We need a closure for the rear end of a 40 mm air cylinder. Take the ledge inside the barrel as datum.

In front of the ledge the bore is 40 mm H9, with a 0.4 mm radius in the corner. Behind it is a seat of 36 mm H7, 4.5 mm long, whose first 0.7 mm is a tapered lead-in, 36.8 mm across at the ledge. The closure is put in from the front and may not stand out of the seat's rear end. A 34 x 1 mm O-ring seals it in the seat.

The piston stops against its front face, 2 mm ahead of the ledge, with a rim 30 to 36 mm across. Air pushes it rearward with up to 1,885 N, and the piston's blow is estimated at 9 kN, repeated millions of times. It must stay put when the air is off. Temperature runs from -10 to 70 °C. Quantity: 30,000 a year.

All the load acts rearward, so a flange on the ledge can carry it and the fit need not. I turn the piece from 6061-T6 bar and anodise it.

The flange is 39.9 mm across and 2 mm thick, as the stop position sets. Under the 9 kN blow its root shears at 9,000 / (π × 36.08 × 2) = 40 MPa, and a 0.4 mm radius eases that corner. Bending is the larger stress: with 1 mm from the root to the middle of the ledge's bearing face, it is 6 × 9,000 × 1 / (π × 36.08 × 2²) = 119 MPa.

The plug is 36.08 mm across, a press fit that holds the wall while the cylinder is vented. At 3.5 mm long it ends 1 mm inside the seat. Its O-ring groove is 34.5 mm across, which squeezes the 1 mm cord by 25%. The groove lies 1.2 mm behind the flange, clear of the seat's lead-in, so the ring seals on the straight part.

The model, in CadQuery:

```python
"""Rear wall. The origin lies on the plug's rear end, 3.5 mm behind the ledge, and z points to the front."""

import cadquery as cq

BORE_D = 40
LEAD_IN = 0.3
ROOT_R = 0.4  # in loaded inside corners
WALL_SEAT_D = 36
WALL_D = WALL_SEAT_D + 0.08  # 0.03 to 0.08 tight; the gasket seals
WALL_PLUG_L = 3.5
WALL_FLANGE_D = BORE_D - 0.1
WALL_FLANGE_T = 2
WALL_GROOVE_D = WALL_SEAT_D - 1.5
WALL_GROOVE_W = 1.4
WALL_GROOVE_Z = 0.9

flange = (
    cq.Workplane("XY", origin=(0, 0, WALL_PLUG_L))
    .circle(WALL_FLANGE_D / 2)
    .extrude(WALL_FLANGE_T)
)
groove = (
    cq.Workplane("XY", origin=(0, 0, WALL_GROOVE_Z))
    .circle(BORE_D / 2)
    .circle(WALL_GROOVE_D / 2)
    .extrude(WALL_GROOVE_W)
)

wall = (
    cq.Workplane("XY")
    .circle(WALL_D / 2)
    .extrude(WALL_PLUG_L)
    .union(flange)
)
wall = wall.edges(cq.selectors.RadiusNthSelector(0)).edges(">Z").fillet(ROOT_R)
wall = wall.edges(cq.selectors.RadiusNthSelector(-1)).chamfer(LEAD_IN)
wall = wall.faces("<Z").edges().chamfer(LEAD_IN)

result = wall.cut(groove)
```
